- Covers a robot's left track and carries equipment. Mud, rain; 30 a year.
- Datum: ground under hull's middle; x left, y aft, z up, mm.
- Hull's steel side: x 200. Equipment stands at z 410. Track below reaches z 325, x 590.
- Skirt, self-supporting: inner face x 600; M8 at z 387, y −736, −649, −4, 71, 678.
- Tow rings M10: (255, −879) and (462, −825), z 381, facing forward, 14.5° outward. Welded 3 mm gussets, 23 mm to each side of each ring, brace the apron from behind.
- Turret frame M10: x 270, y −75, 25, 125.
- Lifting eye M12, 1.7 kN: (240, 660); guard post M8: (240, 722) and (240, 768). A welded 6 mm pad backs both.
- Hood M5: x 214, 568, 580 at y −283 and 370.
- Condenser M5: (259, −225), (525, −225). Chiller, 14 kg, M5: x 322, 518, y −48, 228.
- Mud flap: y 788, z 382, nine holes at 42 about x 400.
- Rail, 8 mm bar: x 280, 580, y 770.
- Aerial's magnet foot: (510, 690).

The magnet foot needs a steel surface and the hull's side is steel, so this is one piece of 3 mm S235, laser cut, folded, welded to the hull and painted with it.

The sheet's top lies at z 410 and three edges fold down. The front edge is swept by 14.5°, so that both tow rings sit square on it. Its apron is 56 mm deep, which puts the ring holes, 29 mm down, near its middle. The outer and rear lips are 46 mm deep, and the skirt's bolts at 23 mm fall in the centre of the outer one. That lip stands at x 598.5, which leaves 1.5 mm for the heads of M8 rivet nuts. With hull and skirt each holding a long edge, the chiller rests between two supports instead of on a cantilever.

The flanges stop short of the corners, so they fold without meeting. All holes are cut with the blank. Those for the hood take pressed-in nuts, and one under the hollow guard post lets its water out.

The part in CadQuery (millimetres):

```python
"""Left fender."""

from math import hypot, sqrt
import cadquery as cq

CLEAR = {5: 5.5, 8: 9, 10: 11, 12: 13}
CLINCH_HOLE = {5: 6.4}
RIVET_HOLE = 5.1
RIVET_NUT_HOLE = 11
HULL_X, SHEET_T, STEEL_R = 200, 3, 4
LIFT_EYE_Y = 660  # a four-leg sling takes this eye, its twin on the right fender and two holes in the hull's nose
FENDER_X, FENDER_Z = 598.5, 410
FENDER_TIP_Y, FENDER_FRONT_Y, FENDER_REAR_Y = -893, -790, 788
FENDER_APRON, FENDER_LIP = 56, 46
FENDER_HOLES = [(535, -762), (535, -680), (572, -567)]  # free holes for M8; nothing on the robot is fastened here
TOW_RING_X, TOW_RING_Z = (255, 462), 381
SKIRT_BOLT_Y, SKIRT_BOLT_Z = (-736, -649, -4, 71, 678), 387
MUD_FLAP_Z = 382
MUD_RIVETS = 9
FENDER_RAIL = (300, 39)
FENDER_RAIL_AT = (430, 770)
FENDER_RAIL_D = 8
TRACK_X = 400
HOOD_T = 2
WALL_Y = -275
REAR_Y = 362
RAIL = 20
HOOD_BOLT_X = (214, 568, 580)
RADIATOR = (290, 60, 190)
RADIATOR_AT = (392, -225)
CHILLER, CHILLER_AT = (220, 300, 190), (420, 90)
FRAME_X = 270
FRAME_BOLT_Y = (-75, 25, 125)
GUARD_X = 240
GUARD_Y = 745
GUARD_FOOT = (50, 72, 6)


def flange(a, b, length, t, r, inset=(0, 0)):
    """An edge flange on the corner line a-b of the sheet's top face, folded down.

    Seen from above, the sheet lies left of a-b. inset shortens the flange at a and b.
    """
    a, b = cq.Vector(*a), cq.Vector(*b)
    along = (b - a).normalized()
    out, back = along.cross(cq.Vector(0, 0, 1)), r + t
    outer, inner = back * sqrt(0.5), r * sqrt(0.5)
    # local x points out of the sheet, local y down
    return (
        cq.Workplane(cq.Plane(origin=a + along * inset[0], xDir=out, normal=along))
        .moveTo(-back, 0)
        .threePointArc((-back + outer, back - outer), (0, back))
        .lineTo(0, length)
        .lineTo(-t, length)
        .lineTo(-t, back)
        .threePointArc((-back + inner, back - inner), (-back, t))
        .close()
        .extrude((b - a).Length - sum(inset))
    )


def feet(size, place):
    """The tapped holes under a cased unit: four under a large one, two under a small one."""
    dx = size[0] - 24 if size[0] > 100 else 0
    dy = size[1] - 24 if size[1] > 60 else 0
    return [(place[0] + i * dx / 2, place[1] + j * dy / 2)
            for i in ((1, -1) if dx else (1,)) for j in ((1, -1) if dy else (1,))]


SWEEP = (FENDER_FRONT_Y - FENDER_TIP_Y) / (FENDER_X - HULL_X)
SLANT = hypot(1, SWEEP)  # length along the swept front edge per unit of x
TOW_RINGS = [((x - HULL_X) * SLANT, TOW_RING_Z) for x in TOW_RING_X]
MUD_HOLES = [(MUD_FLAP_Z, TRACK_X + (k - MUD_RIVETS // 2) * 42) for k in range(MUD_RIVETS)]
FENDER_UNIT_SCREWS = feet(RADIATOR, RADIATOR_AT) + feet(CHILLER, CHILLER_AT)
FRAME_BOLTS = [(FRAME_X, y) for y in FRAME_BOLT_Y]
GUARD_HOLES = [(GUARD_X, GUARD_Y + k * (GUARD_FOOT[1] - 26) / 2) for k in (-1, 0, 1)]
RAIL_Y = (WALL_Y + HOOD_T - RAIL / 2, REAR_Y - HOOD_T + RAIL / 2)
HOOD_SCREWS = [(x, y) for y in RAIL_Y for x in HOOD_BOLT_X]

corners = [(x, y, FENDER_Z) for x, y in (
    (HULL_X, FENDER_TIP_Y), (FENDER_X, FENDER_FRONT_Y), (FENDER_X, FENDER_REAR_Y), (HULL_X, FENDER_REAR_Y))]

# the flat of the sheet ends where the bends begin
bend = STEEL_R + SHEET_T
flat_x, flat_y = FENDER_X - bend, FENDER_TIP_Y + bend * SLANT
fender = (
    cq.Workplane("XY", origin=(0, 0, FENDER_Z))
    .polyline([
        (HULL_X, flat_y),
        (flat_x, flat_y + (flat_x - HULL_X) * SWEEP),
        (flat_x, FENDER_REAR_Y - bend),
        (HULL_X, FENDER_REAR_Y - bend),
    ])
    .close()
    .extrude(-SHEET_T)
)
for k, (length, inset) in enumerate(((FENDER_APRON, (3, 7)), (FENDER_LIP, (7, 9)), (FENDER_LIP, (9, 0)))):
    fender = fender.union(flange(*corners[k:k + 2], length, SHEET_T, STEEL_R, inset))

# holes in the top
fender = (
    fender.copyWorkplane(cq.Workplane("XY", origin=(0, 0, FENDER_Z)))
    .pushPoints(FENDER_HOLES).hole(CLEAR[8], SHEET_T)
    .pushPoints(FRAME_BOLTS).hole(CLEAR[10], SHEET_T)
    .pushPoints([(GUARD_X, LIFT_EYE_Y)]).hole(CLEAR[12], SHEET_T)
    .pushPoints([(FENDER_RAIL_AT[0] + i * FENDER_RAIL[0] / 2, FENDER_RAIL_AT[1]) for i in (1, -1)])
    .hole(FENDER_RAIL_D + 0.2, SHEET_T)
    .pushPoints(HOOD_SCREWS).hole(CLINCH_HOLE[5], SHEET_T)
    .pushPoints(GUARD_HOLES).hole(CLEAR[8], SHEET_T)  # the middle one drains the post
    .pushPoints(FENDER_UNIT_SCREWS).hole(CLEAR[5], SHEET_T)
)

# holes in the front apron, the side lip and the rear lip
apron = cq.Plane(origin=(HULL_X, FENDER_TIP_Y, 0), xDir=(1, SWEEP, 0), normal=(SWEEP, -1, 0))
fender = (
    fender.copyWorkplane(cq.Workplane(apron))
    .pushPoints(TOW_RINGS).hole(CLEAR[10], SHEET_T)
    .copyWorkplane(cq.Workplane("YZ", origin=(FENDER_X, 0, 0)))
    .pushPoints([(y, SKIRT_BOLT_Z) for y in SKIRT_BOLT_Y]).hole(RIVET_NUT_HOLE, SHEET_T)
    .copyWorkplane(cq.Workplane("ZX", origin=(0, FENDER_REAR_Y, 0)))
    .pushPoints(MUD_HOLES).hole(RIVET_HOLE, SHEET_T)
)

result = fender
```
